In a pneumatic marker, air drives this part down on a loose carbide pin; a spring under the pin's head sends both back up.

- It runs in a bronze sleeve with a 10 mm bore, 18 mm long, and must have 9 mm of stroke within it.
- At the top it rests against an O-ring, 5 mm inside and 11 mm outside, level with the sleeve's upper end. At the bottom a cushion ring with a 7.6 mm bore stops it at the sleeve's lower end.
- The pin's flat head is 7 mm across. Pin and sleeve may be slightly out of line.
- Air: up to 5 bar from above, filtered but not oiled, perhaps damp. At least 38 N is wanted.
- Rate: 80 strokes a second, all day, so friction and mass must be low.
- Quantity: 150 a year, plus spares.

A sealing ring would rub at every stroke and wear in dry air. I leave it out and let the fit seal: 9.97 mm in a 10 mm bore, at the price of a small leak. At 5 bar the face gives 0.5 x 78 = 39 N.

That fit has to last, and the carbide head hammers on the end face. So the part is stainless 420, turned from bar, hardened and then ground to size. It stands damp air, and runs well against bronze.

The length follows from the sleeve: 18 mm less 9 mm of stroke leaves 9 mm. At that size it weighs about 5 g.

Both ends are plain flats with 0.3 mm chamfers. The pin only bears against one of them, so it can sit off line without jamming the piston, and the piston can go in either way up. The flats, 9.4 mm across, reach past the cushion's 7.6 mm bore.

The model, in FreeCAD:

```python
"""Piston. Alike at both ends. It only bears on the pin's head, so that pin and sleeve needn't be in line."""

import FreeCAD as App
import Part
from FreeCAD import Vector

PISTON_D = 10
PISTON_PLAY = 0.03
PISTON_H = 9
PISTON_R, PISTON_CHAMFER = (PISTON_D - PISTON_PLAY) / 2, 0.3

piston = Part.makeCylinder(PISTON_R, PISTON_H)
rims = [e for e in piston.Edges if isinstance(e.Curve, Part.Circle)]
result = piston.makeChamfer(PISTON_CHAMFER, rims)

Part.show(result)
```
